Design the lying surface of a one-person lounger that stays outdoors in sun and rain. It hangs between two 31.75 mm round rails at 560 mm centres, which slide in from the ends before the frame is bolted up.

From the foot end, each rail runs 410 mm straight, bends 54° down, 382 mm, 53° up, 436 mm, 31° up, 226 mm, 61° down, 84 mm. All bends have a 100 mm radius. Posts of 31.75 mm diameter meet the rails from below, and bolts with 22 mm washers enter from above, at three places: 105 mm from the foot end, 47° into the second bend, and 306 mm along the 436 mm straight.

The sitter weighs up to 1,335 N. A cross tube lies 81 mm below the rails' axes at the hips. Volume is 10,000 a year.

Polyester mesh, 1 mm thick and dyed through, lets rain drain and needs no coating. One panel is laser-cut flat, then folded and sewn.

Its edges wrap the rails as sleeves with about 0.5 mm of clearance, so that the rails slide in, and lap 12 mm under the panel for the seam. Sewn for rails at 560 mm, the bed would only just span them and hang slack by the sleeves' clearance. It is therefore cut and sewn 8 mm narrower, for rails at 552 mm, and is drawn in that state: bolting up the frame takes up the clearance and stretches it. A flat edge can't wrap a tube round a 100 mm bend without puckering. At the 54°, 53° and 61° bends the sleeves therefore stop, and the panel runs through 482 mm wide, clear of the rails. At the gentler 31° bend two small folds, with a short sleeve between them, carry the support on behind the shoulders.

Openings 76 mm long, with 12 mm corner radii, clear the posts and washers. The one at the hips runs into the open bend. Both ends have 15 mm hems. Sag under a full load must be tested against the 81 mm.

CAD program (CadQuery, mm):

```python
"""Bed."""

from math import copysign, cos, degrees, radians, sin, tan
import cadquery as cq

BIG = 31.75
TAKE_UP = 8  # the bed is sewn this much too narrow, and bolting up the frame stretches it
WIDTH = 560 - TAKE_UP  # between the rails' axes, before the frame is bolted up
BEND_R = 100
KNEE, HIP, SHOULDER = 54, 53, 31
RAIL = [410, (-KNEE, BEND_R), 382, (HIP, BEND_R), 436, (SHOULDER, BEND_R), 226, (-61, BEND_R), 84]
FRONT_BOLT = 105
REAR_BOLT = 306
CLOTH_T, CLOTH_GAP, SLEEVE_R, RAMP, CREASE_R, LAP, HEM = 1, 0.1, 16.9, 16, 5, 12, 15
WINDOW_L, WINDOW_IN, WINDOW_R = 76, 35, 12
SLIT, SLEEVE_SHORT = 2, 0.3  # reliefs part the sleeves from the panel's bends
DART_R = 17  # two darts let the sleeves round the shoulder bend


def turn(angle):
    """Turns +x upward in the side view."""
    return cq.Location((0, 0, 0), (0, 1, 0), -angle)


def stations(course):
    """The places between the steps of a course that starts along +x and bends in XZ."""
    places = [cq.Location()]
    for step in course:
        if isinstance(step, tuple):
            radius = copysign(step[1], step[0])
            move = cq.Location((0, 0, radius)) * turn(step[0]) * cq.Location((0, 0, -radius))
        else:
            move = cq.Location((step, 0, 0))
        places.append(places[-1] * move)
    return places


def side(place):
    """A place's point in the side view."""
    x, _, z = place.toTuple()[0]
    return x, z


def path(course):
    places = stations(course)
    line = cq.Workplane("XZ")
    for step, a, b in zip(course, places, places[1:]):
        if isinstance(step, tuple):
            middle = a * stations([(step[0] / 2, step[1])])[-1]
            line = line.threePointArc(side(middle), side(b))
        else:
            line = line.lineTo(*side(b))
    return line.wire()


def band(course, width, thickness, lift=0):
    return cq.Workplane("YZ", origin=(0, 0, lift)).rect(width, thickness).sweep(path(course))


DART = (SHOULDER / 2, DART_R)
DART_RUN = (BEND_R - DART_R) * tan(radians(SHOULDER / 4))
BED = RAIL[:4] + [RAIL[4] + DART_RUN, DART, 2 * DART_RUN, DART, RAIL[6] + DART_RUN] + RAIL[7:]
CLOTH_LIFT = (CLOTH_T + CLOTH_GAP) / 2
RAMP_L = (SLEEVE_R * cos(radians(RAMP)) - CLOTH_LIFT - CREASE_R * (1 - cos(radians(RAMP)))) / sin(radians(RAMP))
SLEEVE = [SLIT / 2, (RAMP, CREASE_R), RAMP_L, (-180 - 2 * RAMP, SLEEVE_R), RAMP_L, (RAMP, CREASE_R), LAP]
SEAM_Y = WIDTH / 2 - (CREASE_R + SLEEVE_R) * sin(radians(RAMP)) - RAMP_L * cos(radians(RAMP))
PANEL_Y = SEAM_Y - SLEEVE[0]
WINDOWS = {0: [FRONT_BOLT], 4: [-6, REAR_BOLT]}  # straight of the bed: places along it
HEM_FOLD, HEM_W = [(-180, 1.5 * CLOTH_T), HEM], 2 * (SEAM_Y - LAP - SLIT)


def sleeve(length, windows):
    """The edge of one straight, folded round the rail and lapped under the panel."""
    part = (
        band(SLEEVE, length - 2 * SLEEVE_SHORT, CLOTH_T)
        .rotate((0, 0, 0), (0, 0, 1), 90)
        .translate((length / 2, PANEL_Y, CLOTH_LIFT))
    )
    for x in windows:
        window = (
            cq.Workplane("XY", origin=(x, WIDTH / 2, 0))
            .rect(WINDOW_L, 2 * WINDOW_IN)
            .extrude(BIG, both=True)
            .edges("|Z")
            .fillet(WINDOW_R)
        )
        part = part.cut(window)
    return part.mirror("XZ", union=True)


places = stations(BED)
part = band(BED, 2 * PANEL_Y, CLOTH_T, CLOTH_LIFT)
for k, step in enumerate(BED):
    if k % 2 == 0:
        part = part.union(sleeve(step, WINDOWS.get(k, [])).val().moved(places[k]))
    elif step != DART:  # at an open bend the panel reaches on toward the rail
        slit = copysign(degrees(SLIT / BEND_R), step[0])
        reach = band([(step[0] - 2 * slit, BEND_R)], WIDTH - 2 * WINDOW_IN, CLOTH_T, CLOTH_LIFT)
        part = part.union(reach.val().moved(places[k] * stations([(slit, BEND_R)])[-1]))
for end in (cq.Location((0, 0, 0), (0, 0, 1), 180), places[-1]):
    hem = band(HEM_FOLD, HEM_W, CLOTH_T)
    part = part.union(hem.val().moved(end * cq.Location((0, 0, CLOTH_LIFT))))

result = part
```
